This part insulates and carries the two live bars of a 415 V comb busbar, and may be sawn between any two pins. Heights run from its open face, on the breakers. The bars are 1.5 mm thick, centred 2.85 mm either side of its mid-plane: the rear at 5 to 16.8 mm, the front at 3.8 to 14.5 mm, with arms crossing rearwards at 0 to 1.5 mm on 1.2 mm inside bends. Inward pegs on both, 3 mm across and 0.6 mm high, are centred at 6.5 mm. Closures 210 mm apart each bring a sleeve, 9.8 mm wide and 18.15 mm high at its mouth, and a tongue from 2.35 to 17.3 mm high, 2.5 mm wide at its edges and 1.1 mm between. It sees 100 N by hand both ways and a 960 °C glow wire; 200,000 a year.

Any saw cut must leave the same end, so this is one constant section, extruded in PC-ABS V0 for the glow wire and sawn to 210 mm. It is an E, 9.5 mm wide and 18 mm high, which leaves 0.15 mm a side at the sleeve's mouth.

The outer walls are 1 mm and the slots 1.65 mm. A hollow divider, 4.2 mm wide with 0.7 mm walls, fills the space between the bars and takes the tongue.

Its foot, at 1.5 mm with 1.2 mm corners, seats in the front bar's bends and takes that bar's push. The roof's underside, at 16.8 mm, stops the rear bar.

A ledge at 4.8 mm catches the pegs with 0.2 mm of play. The waist above it is 0.7 mm deep, so the pegs don't touch bottom. The outer wall springs at least 0.45 mm to let them in. A 0.3 mm bead on each wall then presses its bar against the divider.

CAD program (build123d, mm):

```python
"""Profile. An E section, open toward the pins. The divider's round foot leads the bars in, and the cranks seat on it."""

from build123d import *

STRIP = 1.5
BAR_SPACING = 5.7
LINE_TOP = 16.8
BEND_R, CRANK_Z = 1.2, 0  # the cranks cross just inside the mouth; their last bend runs out in the terminal's entry
PEG_D = 3
PEG_Z = 6.5
LENGTH, DEPTH, HEIGHT = 210, 9.5, 18
CROWN_R, SHOULDER_R, EDGE_R = 16, 1.2, 0.2
WALL, WEB = 1, 0.7  # the outer walls and the divider's
LEDGE_W, LEDGE_PLAY, LAND_Z = 0.7, 0.2, 12.5  # the divider's waist runs from its ledge to its upper land
BEAD_Z, BEAD_W, BEAD_ANGLE, PRELOAD = 10.5, 3, 20, 0.15  # a bar springs its wall aside, and slips at about 11 N
DIVIDER_W = BAR_SPACING - STRIP
FOOT_Z = CRANK_Z + STRIP
LEDGE_Z = PEG_Z - PEG_D / 2 - LEDGE_PLAY
PLAY = (DEPTH - DIVIDER_W) / 2 - WALL - STRIP
STANDING = (Align.CENTER, Align.MIN)


def outline(grow=0, below=0):
    """The profile's outside: straight flanks under a crowned roof."""
    with BuildSketch() as shape:
        with Locations((0, HEIGHT - CROWN_R)):
            Circle(CROWN_R + grow)
        with Locations((0, -below)):
            Rectangle(DEPTH + 2 * grow, 2 * HEIGHT, align=STANDING, mode=Mode.INTERSECT)
        fillet(shape.vertices().group_by(Axis.Y)[-1], SHOULDER_R + grow)
    return shape.sketch


def divider(inset=0):
    """The waisted wall between the poles, up through the roof. Inset by a web, it is the hollow in that wall."""
    land = DIVIDER_W / 2 - inset
    flank = [(land, FOOT_Z + inset), (land, LEDGE_Z - inset), (land - LEDGE_W, LEDGE_Z - inset),
             (land - LEDGE_W, LAND_Z - LEDGE_W + inset / 2), (land, LAND_Z + inset / 2), (land, HEIGHT - inset)]
    with BuildSketch() as shape:
        Polygon(*flank, *[(-y, z) for y, z in reversed(flank)], align=None)
        fillet([v for v in shape.vertices() if v.Y > FOOT_Z + BEND_R], EDGE_R)
        fillet(shape.vertices().group_by(Axis.Y)[0], BEND_R - inset)
    return shape.sketch


with BuildPart() as profile:
    with BuildSketch(Plane.YZ) as section:
        add(outline())
        Rectangle(DEPTH - 2 * WALL, LINE_TOP, align=STANDING, mode=Mode.SUBTRACT)
        fillet(section.vertices().group_by(Axis.Y)[0], EDGE_R)
        add(divider() & outline())
        add(divider(WEB), mode=Mode.SUBTRACT)
        # A bead on each wall presses its bar on the divider's two lands, and so holds it lengthwise
        with Locations((0, BEAD_Z)), PolarLocations(DEPTH / 2 - WALL, 2):
            Trapezoid(BEAD_W, PLAY + PRELOAD, BEAD_ANGLE, rotation=90, align=STANDING)
    extrude(amount=LENGTH / 2, both=True)

result = profile.part
```
